Under a small sensor board we need a support that keeps its solder side off an aluminium base and puts the sensors at the right height. 450 a year, indoors and dry.

The base is z = 0, and x = 0 is the middle sensor. The board is 70 x 18 mm and 1.6 mm thick, from x = -28 to 42, with screw holes at x = -11 and 38 on its centre line. The base has M2.5 threads under them. Slot sensors stand at x = -22, 0 and 22, a plug header at x = 30.5. Their leads stick out 1.6 mm below the board, up to 5 mm either side of the centre line.

Each sensor is 10 mm high with a slot 7.5 mm deep. A flag runs through the slots: its lower edge is at z = 11, and the web above it at z = 18.5. Neighbouring blocks come within 12 mm of the centre line on one side; the base ends at 16 mm on the other.

The flag fixes the height. With a mount 5 mm high the slot floors are at z = 9.1 and the sensors' tops at 16.6, so the flag has 1.9 mm of air both below its edge and under its web.

I use black acetal. It insulates, so a lead that touches it does no harm, and it mills cleanly; 450 a year don't pay for a mould. The outline follows the board, 70 x 18 mm, so the board is supported along its edges.

Four pockets, 6 x 14.5 mm and 3 mm deep, lie under the three sensors and the header. They give the leads 1.4 mm to spare and leave a 2 mm floor over the base. Between them the solid parts carry the board. Two 2.9 mm holes let the board's own screws pass through into the base, so the mount needs none of its own.

The part in FreeCAD (millimetres):

```python
"""Sensor mount."""

import FreeCAD as App
import Part
from FreeCAD import Vector

CLEAR = {2.5: 2.9, 3: 3.4, 4: 4.5, 5: 5.5, 10: 11}
SENSOR_PITCH = 22
SENSOR_X = (-SENSOR_PITCH, 0, SENSOR_PITCH)
BOARD_X = (-28, 42)
BOARD_WIDTH = 18
BOARD_CORNER = 1
BOARD_SCREWS = [(-11, 0), (38, 0)]  # M2.5
HEADER_X = 30.5  # JST PH, five ways
MOUNT_HEIGHT = 5  # insulates the underside of the board
MOUNT_POCKET = (6, 14.5, 3)  # room for the leads under each sensor and the header
MOUNT_POCKET_RADIUS = 2


def rounded_box(length, width, height, radius, x, z):
    """A box with rounded upright edges, centred on (x, 0), with its base at z."""
    box = Part.makeBox(length, width, height, Vector(x - length / 2, -width / 2, z))
    upright = [e for e in box.Edges if abs(e.CenterOfMass.z - (z + height / 2)) < 1e-6]
    return box.makeFillet(radius, upright)


mount = rounded_box(
    BOARD_X[1] - BOARD_X[0], BOARD_WIDTH, MOUNT_HEIGHT, BOARD_CORNER, sum(BOARD_X) / 2, 0
)
for x, y in BOARD_SCREWS:
    mount = mount.cut(Part.makeCylinder(CLEAR[2.5] / 2, MOUNT_HEIGHT + 2, Vector(x, y, -1)))
for x in (*SENSOR_X, HEADER_X):
    mount = mount.cut(
        rounded_box(*MOUNT_POCKET, MOUNT_POCKET_RADIUS, x, MOUNT_HEIGHT - MOUNT_POCKET[2])
    )

result = mount
Part.show(result)
```
